This slide carries a rubber track's front idler and moves forward to tighten the track. Positions are forward and up from the sprocket's axis, in mm, with the track at its shortest.

- Idler axle: 22.03 across, pressed in at (341, 130).
- Guide: a channel in a 19.05 plate, 96 to 132 up, closed at 166 forward; its lower lip ends at 255, its upper at 274. Side plates cover its lower edge.
- An M10 tension bolt pushes forward at 166 up, its end at 284; 23 of travel.
- An M8 screw locks from above at 208 forward.
- Track lugs pass 52 from the axle, and above 180 up behind it.
- Load: 2 kN back on the axle, 300 N upward from a blow.
- Mud. Two a year.

The slide works in a plate's channel, so I cut it from the same 19.05 mm S235 plate by laser and ream the 22 mm axle seat.

A tongue 35.4 mm high runs in the 36 mm channel; the 0.6 mm lets it move with some mud in it. It begins at 176, and even after the full 23 mm of travel 56 mm still lie over the lower lip. Sideways, a tongue of the full 19.05 mm would have no play: it would be just as thick as the plate that the side plates clamp, so a tenth of a millimetre of paint or rolling tolerance would jam it. I therefore mill 0.25 mm off each face of the tongue, from 176 to 270 forward, which leaves it 18.55 mm thick, with 0.5 mm of play. The side plates end at 258, so the slide can still be drawn back when the track is put on: even at the channel's end, 10 mm back, the milled faces would reach to 260.

The bolt pushes 36 mm above the axle. I raise a horn to 176 mm for it, with a flat face at 284, and let its front slope down into the head round the axle, so it is no slender finger. The offset puts 2,000 × 0.036 = 72 N m into the tongue, 19 MPa.

The head has 20 mm corner radii and stays well inside the lugs' path. The locking screw bears on the tongue's plain upper edge.

The model, in build123d:

```python
"""Idler slide, seen from the left: x runs back and y up from the sprocket's axis, so places forward of it are negative."""

import math
from build123d import *

CORE = 19.05
NOSE_IDLER = (-341, 130)
SLIDE_LOW, SLIDE_HIGH, SLIDE_END, SLIDE_HORN = 96, 132, -176, -284
MILLED, MILLED_TO = 0.25, -270  # taken off each face of the tongue, and how far forward
POST_TOP = 180


def polar(r, angle, centre=(0, 0)):
    return centre[0] + r * math.cos(math.radians(angle)), centre[1] + r * math.sin(math.radians(angle))


def bearing_to(a, b):
    return math.degrees(math.atan2(b[1] - a[1], b[0] - a[0]))


def outline(points, r=0):
    """A polygon with its corners rounded by r, or each by its own third number."""
    area = sum(a[0] * b[1] - b[0] * a[1] for a, b in zip(points, [*points[1:], points[0]]))
    points, corners = list(points)[:: 1 if area > 0 else -1], []
    for a, p, b in zip([points[-1], *points], points, [*points[1:], points[0]]):
        radius, turn = p[2] if len(p) > 2 else r, math.remainder(bearing_to(p, b) - bearing_to(a, p), 360)
        back = radius * math.tan(math.radians(abs(turn)) / 2)
        corners.append((polar(back, bearing_to(p, a), p), polar(1, bearing_to(a, p)), polar(back, bearing_to(p, b), p)))
    edges = []
    for (start, heading, end), following in zip(corners, [*corners[1:], corners[0]]):
        if math.dist(start, end) > 1e-6:
            edges.append(Edge.make_tangent_arc(start, heading, end))
        if math.dist(end, following[0]) > 1e-6:
            edges.append(Edge.make_line(end, following[0]))
    return Face(Wire(edges))


def discs(d, points=((0, 0),)):
    return Sketch([Face(Wire.make_circle(d / 2, Plane((*p, 0)))) for p in points])


def slab(sketch, z0, z1, plane=Plane.XY, mode=Mode.ADD):
    """Extrudes a sketch between two heights over a plane."""
    extrude(plane.offset(z0).location * sketch, amount=z1 - z0, dir=plane.z_dir, mode=mode)


def cut(sketch, z0, z1, plane=Plane.XY):
    slab(sketch, z0, z1, plane, Mode.SUBTRACT)


x, y = NOSE_IDLER
shape = [(SLIDE_END, SLIDE_LOW, 4), (SLIDE_END, SLIDE_HIGH - 0.6, 4), (SLIDE_HORN, SLIDE_HIGH - 0.6, 3), (SLIDE_HORN, POST_TOP - 4, 3), (SLIDE_HORN - 18, POST_TOP - 4, 3),
         (x - 28, y + 24, 20), (x - 28, y - 26, 20), (-280, SLIDE_LOW)]
with BuildPart() as part:
    slab(outline(shape), 0, CORE)
    cut(discs(22, [NOSE_IDLER]), 0, CORE)
    for z in (0, CORE - MILLED):  # so that the tongue runs free between the side plates
        cut(outline([(MILLED_TO, SLIDE_LOW - 1), (SLIDE_END + 1, SLIDE_LOW - 1), (SLIDE_END + 1, SLIDE_HIGH), (MILLED_TO, SLIDE_HIGH)]), z, z + MILLED)

result = part.part
```
